- Closes the operator's box of a beach robot and carries its display and two buttons.
- Box rim: 116 mm long. Datum: the lid's upper long edge (u = 0) and mid-length (v = 0). The lid may reach u 59.
- Box screws, 2.9 mm: u 6 and 54, v ±53.
- Display module: centre u 31, v 10. Board 36 x 80 mm; its window frame is 24 x 71 and stands 7 mm above the board. Holes for 2.2 mm screws are 31 x 75 mm apart.
- Start button: 6 mm neck, 8 mm long, at u 16, v -38.
- Stop button: 16 mm neck, 12 mm of thread, at u 40, v -42; struck with up to 50 N.
- The face should hold no puddles or sand around the display.
- One a year, used in sun and salt air.

The display's frame should end level with the face, so that sand wipes off. It stands 7 mm above its board. The plate is 3 mm thick, so four posts behind it, 4 mm high and 5 mm across, hold the board at the right depth. Their 1.7 mm pilot holes run 5.8 mm deep, into the plate but not through it.

Three millimetres also leave enough thread for both buttons: 5 mm on the start button's neck and 9 mm on the stop button's.

The window is 24.6 x 71.6 mm, 0.3 mm clear on each side. Button holes are 6.4 and 16.3 mm, and the corner screws pass 3.4 mm holes.

It is printed solid in ASA, face down, in a closed, warm printer so that its corners don't lift. The visible side takes the bed's smooth finish and the posts rise on top without support. The window has no gasket, so the lid sheds sand but doesn't seal out spray.

The sun decides the material. In full sun and light wind the red face takes up about 600 W/m² and sheds about 15 W/m² for each degree above the air, so it stands some 40 °C warmer: 70 °C on a 30 °C day. PLA softens at 55 to 60 °C, 10 to 15 °C too soon, and the stop button's seat could then give way when struck. ASA softens at about 95 °C, which leaves 25 °C in hand. The box's rim gets nearly as hot under the lid and carries the same blow, so the box's designer is asked for ASA too.

CAD program (OpenSCAD, mm):

```openscad
/*
Display lid, printed in ASA to stand the sun.

x is the brief's u plus 9, and y is its v. The visible face is at z = 3; the posts point to -z.
*/

$fn = 96;
eps = 0.01;

clear_3 = 3.4;    // clearance hole
pilot_2_2 = 1.7;  // for thread-forming screws
console_len = 116;
console_lid = 3;
console_left = 9;
console_right = 68;
lid_screws = [for (u = [15, 63], y = [-53, 53]) [u, y]];
lcd_at = [40, 10];
lcd_bezel = [24, 71, 7];
lcd_holes = [31, 75];
start_at = [25, -38];
stop_at = [49, -42];
stop_d = 16;
bush_d = 6;
post_d = 5;
pilot_depth = 5.8;

post_z = console_lid - lcd_bezel[2];

module lid_profile() {
    difference() {
        translate([console_left, -console_len / 2])
            square([console_right - console_left, console_len]);
        translate(lcd_at)
            square([lcd_bezel[0] + 0.6, lcd_bezel[1] + 0.6], center = true);
        translate(start_at)
            circle(bush_d / 2 + 0.2);
        translate(stop_at)
            circle(stop_d / 2 + 0.15);
        for (p = lid_screws)
            translate(p)
                circle(d = clear_3);
    }
}

module at_lcd_posts() {
    for (sx = [-1, 1], sy = [-1, 1])
        translate([
            lcd_at[0] + sx * lcd_holes[0] / 2,
            lcd_at[1] + sy * lcd_holes[1] / 2,
            post_z
        ])
            children();
}

difference() {
    union() {
        linear_extrude(console_lid)
            lid_profile();
        at_lcd_posts()
            cylinder(d = post_d, h = -post_z + eps);
    }
    at_lcd_posts()
        translate([0, 0, -eps])
            cylinder(d = pilot_2_2, h = pilot_depth + eps);
}
```
